- Closes the root of a plug-in foam wing and meets a matching rib on the fuselage. Datum: joint face, leading edge, chord plane; y aft, z up.
- Wing section here: chord 221 mm, 12 % thick, 2 % camber. The wing's foam begins 10 mm outboard of the joint.
- The faces must meet within 0.3 mm, or the wing latch does not drop.
- Spar, 10 mm, at y 66, z 4. Locating rod, 5 mm, at y 150, z 3.5; it presses with up to 27 N.
- Electrical plug, 22 × 8 mm, at y 42, z 3, with both upper corners cut off by 3 mm so that it fits one way up.
- Latch keeper, 26 mm wide, at y 91, from z 5 up, reaching 16 mm outboard; the latch pulls it inboard.
- Sunlight and handling; 1,500 a year.

Flatness at the joint decides the shape. A solid block 10 mm thick would sink as it cools, so the rib is an injection-moulded tray with 1.2 mm walls and floor, open toward the joint. It is gated into its underside, which keeps the gate off the mating face. ASA stands the sun.

Spar and rod pass through bosses over the full 10 mm. The rod's 27 N on 5 × 10 mm is 0.5 MPa, which the plastic bears easily. Three cross ribs stiffen the tray, and a keyed window takes the plug with room for glue.

The spar's boss is 13.4 mm outside, which leaves a wall of 1.5 mm, as round the rod. The 15.4 mm that the matching rib has round its 12 mm sleeve would leave 2.5 mm here, twice the tray's wall, which cools late and sinks.

The tail would be thicker still: a hollow closed all round ends at y 213, and the last 8 mm behind it would be solid, 3.5 to 4.8 mm thick. From y 210 back the hollow therefore runs on and opens through the lower face and the trailing edge, from the joint to the floor. That leaves only the upper wall, 1.2 to 1.3 mm, and the floor, 1.2 mm. The matching rib's tail is as thick, and its designer is asked to open it in the same way, from y 210 back.

The latch pulls the rib away from the wing. A tongue about 1 mm thick therefore runs 12 mm further outboard in the upper surface and spreads that pull into the foam, on both sides of the notch for the keeper.

CAD program (build123d, mm):

```python
"""Right wing rib.

x runs outboard from the aircraft's middle, so the joint face lies at x = 100; y and z are the brief's.
The stub is the fuselage's side of the joint; the same functions draw its matching rib.
"""

import math
from functools import cache
from build123d import *

DRAFT = 1
WALL, RIB_T = 1.2, 1.2  # injection mouldings
GLUE = 0.1  # glue line
HALF_SPAN, JOINT_X, RIB_W = 600, 100, 10
WING_X = JOINT_X + RIB_W
ROOT_CHORD, TIP_CHORD = 221, 172
ROOT_THICKNESS, TIP_THICKNESS, CAMBER = 0.12, 0.09, 0.02  # NACA four-digit sections
AFT_THINNING = 0.25  # the cambered ones run out slimmer, as sections for low speeds do
TRAILING_T = 3  # blunt trailing edge
TIP_X, TIP_TURN, TIP_SWEEP = 574, 80, 110
SPAR_Y = 66
SPAR_Z = 4
SPAR_D = 10
SLEEVE_D = 12
ROD_Y = 150
ROD_Z = 3.5
ROD_D = 5
ROD_X = 80
ROD_PLAY = 0.25
PLUG_Y = 42
PLUG_Z = 3
PLUG_W = 22
PLUG_H = 8
PLUG_FLOAT = 0.4
PLUG_FLANGE = 1.2
PLUG_KEY = 3  # both upper corners are cut off, in plug, socket and ribs, so that each fits one way up only
TONGUE_PLAN = [(WING_X - 1, 25), (122, 37), (122, 124), (WING_X - 1, 136)]
LATCH_Y = 91
LATCH_W = 26
LATCH_FLOOR = 5
CUT = Mode.SUBTRACT


def at_x(x):
    """Sketch plane (y, z); a positive depth goes to the right."""
    return Plane.YZ.offset(x)


def at_z(z):
    """Sketch plane (x, y); a positive depth goes up."""
    return Plane.XY.offset(z)


def poly(plane, points, r=0):
    with BuildSketch(plane) as sketch:
        Polygon(*points, align=None)
        if r:
            fillet(sketch.vertices(), r)
    return sketch.sketch


def rect(plane, u0, u1, v0, v1, r=0):
    return poly(plane, [(u0, v0), (u1, v0), (u1, v1), (u0, v1)], r)


def patch(plane, u, v, w, h, r=0):
    return rect(plane, u - w / 2, u + w / 2, v - h / 2, v + h / 2, r)


def discs(plane, d, *centres):
    with BuildSketch(plane) as sketch:
        with Locations(*(centres or [(0, 0)])):
            Circle(d / 2)
    return sketch.sketch


def both_sides(half, grow=0):
    """A plan that is symmetric about x = 0, from the points of its right edge."""
    half = [(x + grow, y) for x, y in half[:-1]] + [(half[-1][0] + grow, half[-1][1] + grow)]
    return half + [(-x, y) for x, y in half[::-1]]


def slope(degrees):
    return math.tan(math.radians(degrees))


def foil_z(share, side, length, depth, camber):
    """Height of the upper (1) or lower (-1) face at that share of the chord."""
    half = 5 * (0.2969 * share ** 0.5 - 0.126 * share - 0.3516 * share ** 2 + 0.2843 * share ** 3 - 0.1036 * share ** 4)
    half *= 1 - AFT_THINNING * share ** 3 * (camber > 0)
    return 4 * camber * length * share * (1 - share) + side * (half * depth + TRAILING_T / 2 * share ** 4)


def foil_points(nose, length, depth, camber, grow=0, reach=1, count=16, crowd=0.9):
    """(y, z) from the upper trailing edge round the nose to the lower one, grown outward by grow; they crowd at the nose, and at 1 as much at the tail."""
    def point(turn):
        share = reach * (1 - math.cos(crowd * turn)) / (1 - math.cos(crowd * math.pi))
        return Vector(nose + share * length, foil_z(share, 1 if turn < 0 else -1, length, depth, camber))

    points = []
    for k in range(-count, count + 1):
        turn = math.pi * k / count
        inside = turn * (1 - 0.01 * (abs(k) == count))
        way = (point(inside + 0.001) - point(inside - 0.001)).normalized()
        here = point(turn) + Vector(way.Y, -way.X) * grow + Vector(grow * (1 - math.cos(turn)) / 2, 0)
        points.append((here.X, here.Y))
    return points


def ring(points):
    curve = Edge.make_spline([Vector(p) for p in points], parameters=list(range(len(points))))
    return Wire([curve, Edge.make_line(points[-1], points[0])])


def foil(x, section, grow=0, reach=1):
    return ring([(x, y, z) for y, z in foil_points(*section, grow, reach)])


def wing_section(x):
    """Leading edge, chord, thickness and camber of the wing at x."""
    out = max(x - JOINT_X, 0) / (HALF_SPAN - JOINT_X)
    whole, depth = ROOT_CHORD + (TIP_CHORD - ROOT_CHORD) * out, ROOT_THICKNESS * ROOT_CHORD * (1 - out) + TIP_THICKNESS * TIP_CHORD * out
    turn = math.asin(max(x - TIP_X, 0) / (HALF_SPAN - TIP_X) * math.sin(math.radians(TIP_TURN)))
    nose = TIP_SWEEP * (1 - math.cos(turn))
    return nose, whole - nose, depth * (0.15 + 0.85 * math.cos(turn)), CAMBER


def latch_notch(way, grow=0):
    """The latch's notch through a root rib; it widens away from the joint."""
    with BuildPart() as notch:
        extrude(rect(at_x(JOINT_X), LATCH_Y - LATCH_W / 2 - 0.05 - grow, LATCH_Y + LATCH_W / 2 + 0.05 + grow, LATCH_FLOOR - grow, 30), amount=way * 25, taper=0.6 if grow < 0 else -0.6)
    return notch.part


PLUG_PLAY = {1: GLUE, -1: 2 * PLUG_FLOAT}  # the wing's plug is glued, the stub's socket floats
SOCKET_SEAT = PLUG_FLANGE + 0.1


def plug_outline(plane, u=0, v=0, grow=0):
    """The wing connector's keyed outline, grown all round."""
    w, h, key = PLUG_W / 2 + grow, PLUG_H / 2 + grow, PLUG_KEY + 2 * grow * slope(22.5) * math.sqrt(0.5)
    return poly(plane, [(u + y, v + z) for y, z in both_sides([(w, -h), (w, h - key), (w - key, h)])], 0.8)


def plug_window(way):
    with BuildPart() as window:
        extrude(plug_outline(at_x(JOINT_X + way * RIB_W), PLUG_Y, PLUG_Z, PLUG_PLAY[way] / 2), amount=-way * RIB_W, taper=-0.6)
    return window.part


def root_rib(way):
    """A tray of the wing's section, open toward the joint; way is 1 on the wing, -1 on the stub."""
    back, root, depth = JOINT_X + way * RIB_W, wing_section(JOINT_X), way * (RIB_W - WALL)
    floor = at_x(JOINT_X + depth)
    with BuildPart() as hollow:
        add(Solid.make_loft([foil(JOINT_X, root, 0.2 - WALL, 0.97), foil(JOINT_X + depth, wing_section(back), -WALL, 0.965)]))
        if way > 0:  # a solid tail would sink, so the hollow runs on under the upper wall and opens below and aft
            (y0, z0), (y1, z1) = ((share * ROOT_CHORD, foil_z(share, 1, *root[1:]) - WALL) for share in (0.95, 1.02))
            extrude(poly(floor, [(y0, -5), (y1, -5), (y1, z1), (y0, z0)]), amount=-depth - 1, taper=-DRAFT)
        add(latch_notch(way, WALL), mode=CUT)
        extrude(discs(floor, (SPAR_D if way > 0 else SLEEVE_D) + 3.4, (SPAR_Y, SPAR_Z)), amount=-depth, taper=DRAFT, mode=CUT)
        extrude(discs(floor, ROD_D + 3.4, (ROD_Y, ROD_Z)), amount=-depth, taper=DRAFT, mode=CUT)
        extrude(plug_outline(floor, PLUG_Y, PLUG_Z, (PLUG_PLAY[way] + 2.9) / 2), amount=-depth - SOCKET_SEAT * (way < 0), taper=0.6, mode=CUT)
        for y in (18, 124, 178):
            extrude(patch(floor, y, 4, RIB_T, 40), amount=-depth, taper=0.6, mode=CUT)
    with BuildPart() as rib:
        if way > 0:  # a tongue on the upper face spreads the latch's pull into the foam
            end = TONGUE_PLAN[1][0]
            add(Solid.make_loft([foil(JOINT_X, root, 0.25), foil(end + 0.5, wing_section(end), -0.05)]))
            with BuildPart(mode=Mode.PRIVATE) as waste:
                extrude(poly(at_z(0), TONGUE_PLAN), amount=30)
                add(Solid.make_loft([foil(WING_X - 2, wing_section(end), 0.05 - WALL, 0.8), foil(end + 1, wing_section(end), 0.25 - WALL, 0.8)]), mode=CUT)
            add(Solid.make_box(30, 260, 60, Plane((WING_X, -20, -25))) - waste.part, mode=CUT)
        else:
            add(Solid.make_loft([foil(JOINT_X, root, 0.25), foil(back, root, 0.05)]))
            extrude(discs(at_x(back), ROD_D + 3.4, (ROD_Y, ROD_Z)), amount=ROD_X - 1.8 - back, taper=0.6)
        add(hollow.part, mode=CUT)
        add(latch_notch(way), mode=CUT)
        extrude(discs(at_x(JOINT_X), (SPAR_D if way > 0 else SLEEVE_D) + 0.05, (SPAR_Y, SPAR_Z)), amount=way * RIB_W, taper=-0.7, mode=CUT)
        extrude(discs(at_x(JOINT_X if way > 0 else ROD_X - 0.4), ROD_D + (GLUE if way > 0 else ROD_PLAY), (ROD_Y, ROD_Z)), amount=JOINT_X - ROD_X + 1, taper=-0.7, mode=CUT)
        add(plug_window(way), mode=CUT)
    return rib.part


@cache
def make_right_wing_rib():
    return root_rib(1)


result = make_right_wing_rib()
```
